Driven rollers carry a standing glass sheet by its lower edge, out of a store with other sheets close by. Design the roller's body, without its shaft.

- Datum: the sheet's back face. Glass is up to 10 mm thick, in front of it.
- The shaft is square to the glass, which leans back 8 degrees. It is 20 mm thick from 24 mm ahead of the datum to 12 mm behind, where a bearing begins.
- The shaft also carries a pulley, 60 mm across, from 79 to 104 mm behind the datum.
- Sheets in the next slots stand 47 mm apart, their edges 10 mm lower than this one, or 23 mm when the store is full. The pulley must pass at least 5 mm below them.
- Steel bars leave a gap of 133 mm for the roller.
- Load: 613 N, if a rigid sheet rests on two rollers. Torque: up to 44 N m.
- The edge must not chip or wander off.
- 340 a year.

The pulley sets the diameter. Because the shaft leans, the pulley's near rim already lies 11 mm lower than the glass edge. A 100 mm tread puts its top another 20 mm down, 31 mm in all, which leaves 8 mm under the neighbours in a full store. A 90 mm tread would leave only 3 mm.

Polyurethane grips the glass and doesn't chip it. The tread is 15 mm wide, from 14 mm ahead of the datum to 1 mm behind, so 10 mm glass has 5 mm of play. Sloping flanges, 6 mm high, steer the edge back. They bring the roller to 112 mm, with about 10 mm free on each side between the bars.

The body is turned from rod and bored 0.1 mm over the shaft for a glue line. Over 34 mm of length, 44 N m loads the bond with only about 2 MPa. It ends 2 mm short of the bearing.

The part in build123d (millimetres):

```python
"""Transfer roller."""

from build123d import *

FLANGE_H = 6
TRANSFER_D = 100
TYRE = [(FLANGE_H, -24), (FLANGE_H, -20), (0, -14), (0, 1), (FLANGE_H, 7), (FLANGE_H, 10)]  # height over the tread
SHAFT_HEAD = 20
BOND = 0.1


def outline(points, corner=0):
    turning = sum(a[0] * b[1] - a[1] * b[0] for a, b in zip(points, points[1:] + points[:1]))
    with BuildSketch() as s:
        Polygon(*(points if turning > 0 else points[::-1]), align=None)
        if corner:
            fillet(s.vertices(), corner)
    return s.sketch


def half_section(*points):
    """Radius and height of each corner of a round piece."""
    return Plane.XZ * outline(list(points))


tread = TRANSFER_D

bore = (SHAFT_HEAD + BOND) / 2
with BuildPart() as p:
    revolve(half_section((bore, TYRE[0][1]), *[(tread / 2 + rise, z) for rise, z in TYRE], (bore, TYRE[-1][1])), Axis.Z)

result = p.part
```
